One shaft carries the rotor of a 0.5 kW servo motor, the customer's hub and the drive to the position sensor. Distances are from the flange face.

- In front: tip at 58, thread M10 x 1.25, 1:10 taper from 16 at 18 to the thread at 46, Woodruff key 5 x 6.5 (16 across) at 31.
- Seal lip on 22, between 3 in front and 4 behind.
- Behind: bearing 25 x 52 x 15 from 8 to 23, which takes thrust both ways; rotor parts of bore 28 from 38 to 95, with a 6 mm key; bearing of bore 20 from 125 to 139, which floats.
- Sensor coupling of bore 8 from 163 to 170, locked by an M3 set screw. Screw and rotor key lie 230 degrees from the hub's key, anticlockwise seen from the front.
- Loads at the taper: 390 N radial, 490 N thrust, 14 N m at peak.
- 2,000 rpm; 3,000 a year.

The diameters fall from the middle to both ends, so everything slides on from its own end. C45 is turned, milled and ground, and hardened where the seal runs.

- A collar of 31 backs the front bearing on one side and the rotor on the other.
- A circlip groove of 23.9 in front of that bearing carries thrust toward the motor.
- Both bearing journals are k5, +0.002 to +0.011. The rotor seat is 28.04, a shrink fit.
- The rotor's key seat is 63 long with round ends, so its straight part covers all 57 of the rotor.
- The hub's key seat is 4.9 deep and leaves a circle of 9.8: 16 x 14,000 / (π x 9.8³) = 76 MPa at peak, easy for C45.
- The stub has a flat 3.5 from the axis for the set screw, in line with the rotor's key. That ties the poles to the sensor.

The part in FreeCAD (millimetres):

```python
"""Shaft."""

import FreeCAD as App
import Part
from FreeCAD import Vector

LEAD_IN = 0.5
FRONT_LEN = 41
PLATE_T = 4.5
REAR_LEN = 58
SHEET_T, SHEETS = 0.5, 84               # stacked to height under the press, within 0.25: a sheet is added or left out as the strip runs
STACK_LEN = SHEETS * SHEET_T
STATOR_LEN = STACK_LEN + 2 * PLATE_T    # over the joint faces, turned within 0.05 after welding
STACK_FRONT = -FRONT_LEN - PLATE_T
STACK_MID = STACK_FRONT - STACK_LEN / 2
REAR_JOINT = -FRONT_LEN - STATOR_LEN
REAR_FACE = REAR_JOINT - REAR_LEN
SEAL = (22, 40, 7)                                   # DIN 3760 shaft seal
FRONT_BEARING = (25, 52, 15)
FRONT_SEAT = -8
FRONT_BEARING_END = FRONT_SEAT - FRONT_BEARING[2]
REAR_FLOOR = 9
REAR_BEARING = (20, 47, 14)
WAVE_GAP = 2
SHAFT_END, TAPER_FROM, TAPER_TO, TAPER_D, SHOULDER_TO = 58, 18, 46, 16, 15
TAPER_TIP = TAPER_D - (TAPER_TO - TAPER_FROM) / 10
TIP_THREAD = 10
RELIEF_D = 8.2
RELIEF_W = 2
KEY_W = 5
KEY_D = 16
KEY_DEPTH = 4.9
KEY_Z = 31
KEY_AT = -45
CLIP_D = 23.9
CLIP_GROOVE = 1.3
JOURNAL_END = -4.8
COLLAR_D, CORE_SEAT, BACK_D, NECK_D = 31, 28, 25, 16
STUB_D, STUB_FROM, STUB_TO, STUB_FLAT = 8, -162, -170.5, 3.5
SHRINK, BEARING_FIT, KEY_FIT = 0.04, 0.005, 0.02                   # interference
CORE_KEY_W, CORE_KEY_LEN, CORE_KEY_DEPTH = 6, 63, 3.5              # DIN 6885 A, in line with the stub's flat
CORE_LEN = 51
RING_T = 3
ZERO_AT = 5                                          # the position sensor stands turned by so many degrees


def half_section(points):
    """The (r, z) outline of a round feature, to be revolved."""
    corners = [Vector(r, 0, z) for r, z in points]
    return Part.Face(Part.makePolygon(corners + corners[:1]))


def ring(inner, outer, z0, z1):
    """A plain ring."""
    base = Vector(0, 0, z0)
    return Part.makeCylinder(outer / 2, z1 - z0, base).cut(Part.makeCylinder(inner / 2, z1 - z0, base))


ROTOR_FRONT, ROTOR_BACK = STACK_MID + CORE_LEN / 2 + RING_T, STACK_MID - CORE_LEN / 2 - RING_T
REAR_SEAT = REAR_FACE + REAR_FLOOR + WAVE_GAP + REAR_BEARING[2]
KEY_CENTRE = TAPER_D / 2 - (KEY_Z - TAPER_FROM) / 20 - KEY_DEPTH + KEY_D / 2
FLAT_AT = 180 + ZERO_AT - KEY_AT   # from the key; it lies under the coupling's set screw


def shaft_front(grind=0.0):
    """(r, z) from the threaded tip to the collar; grind: stock a side on the ground faces."""
    tip, seal, journal = TIP_THREAD / 2, SEAL[0] / 2 + grind, (FRONT_BEARING[0] + BEARING_FIT) / 2 + grind
    return [(tip - 1, SHAFT_END), (tip, SHAFT_END - 1), (tip, TAPER_TO), (TAPER_TIP / 2 + grind, TAPER_TO), (TAPER_D / 2 + grind, TAPER_FROM), (TAPER_D / 2 + grind, SHOULDER_TO + 1),
            (TAPER_D / 2 + 1, SHOULDER_TO), (seal - 0.8 - grind, SHOULDER_TO), (seal, SHOULDER_TO - 1.6 - 2 * grind), (seal, JOURNAL_END), (journal - LEAD_IN - grind, JOURNAL_END), (journal, JOURNAL_END - LEAD_IN - grind),
            (journal, FRONT_BEARING_END), (COLLAR_D / 2 - LEAD_IN, FRONT_BEARING_END), (COLLAR_D / 2, FRONT_BEARING_END - LEAD_IN), (COLLAR_D / 2, ROTOR_FRONT)]


def shaft_back(grind=0.0):
    """(r, z) from the sensor stub to the collar."""
    stub, neck, journal, seat = (STUB_D - 0.02) / 2, NECK_D / 2, (REAR_BEARING[0] + BEARING_FIT) / 2 + grind, (CORE_SEAT + SHRINK) / 2 + grind
    journal_end = REAR_SEAT - REAR_BEARING[2] - 1
    return [(stub - LEAD_IN, STUB_TO), (stub, STUB_TO + LEAD_IN), (stub, STUB_FROM), (neck - LEAD_IN, STUB_FROM), (neck, STUB_FROM + LEAD_IN), (neck, journal_end),
            (journal - LEAD_IN - grind, journal_end), (journal, journal_end + 1 + 2 * grind), (journal, REAR_SEAT), (BACK_D / 2 - LEAD_IN, REAR_SEAT), (BACK_D / 2, REAR_SEAT + LEAD_IN), (BACK_D / 2, ROTOR_BACK - 2),
            (seat - LEAD_IN - grind, ROTOR_BACK - 2), (seat, ROTOR_BACK - 1 + 2 * grind), (seat, ROTOR_FRONT)]


def slot(length, width, height, x, z):
    """A round-ended slot along Z, centred at height z, from x outwards."""
    r = width / 2
    top, bottom = z + length / 2 - r, z - length / 2 + r
    a, b, c, d = Vector(x, -r, bottom), Vector(x, r, bottom), Vector(x, r, top), Vector(x, -r, top)
    outline = Part.Wire([
        Part.Arc(a, Vector(x, 0, bottom - r), b).toShape(),
        Part.LineSegment(b, c).toShape(),
        Part.Arc(c, Vector(x, 0, top + r), d).toShape(),
        Part.LineSegment(d, a).toShape(),
    ])
    return Part.Face(outline).extrude(Vector(height, 0, 0))


origin, axis = Vector(0, 0, 0), Vector(0, 0, 1)

shaft = half_section([(0, SHAFT_END), *shaft_front(), *reversed(shaft_back()), (0, STUB_TO)]).revolve(origin, axis, 360)
shaft = shaft.cut(ring(RELIEF_D, TIP_THREAD + 1, TAPER_TO, TAPER_TO + RELIEF_W))
shaft = shaft.cut(ring(CLIP_D, COLLAR_D, FRONT_SEAT, FRONT_SEAT + CLIP_GROOVE))

key_width = KEY_W - KEY_FIT
shaft = shaft.cut(Part.makeCylinder(KEY_D / 2, key_width, Vector(KEY_CENTRE, -key_width / 2, KEY_Z), Vector(0, 1, 0)))

flat_len = STUB_FROM - STUB_TO - 2
flat = Part.makeBox(2, STUB_D, 2 * flat_len, Vector(STUB_FLAT, -STUB_D / 2, STUB_TO - flat_len))
shaft = shaft.cut(flat.rotated(origin, axis, FLAT_AT))

core_key = slot(CORE_KEY_LEN - KEY_FIT, CORE_KEY_W - KEY_FIT, CORE_KEY_W, CORE_SEAT / 2 - CORE_KEY_DEPTH, STACK_MID)
shaft = shaft.cut(core_key.rotated(origin, axis, FLAT_AT))

result = shaft.removeSplitter()
Part.show(result)
```
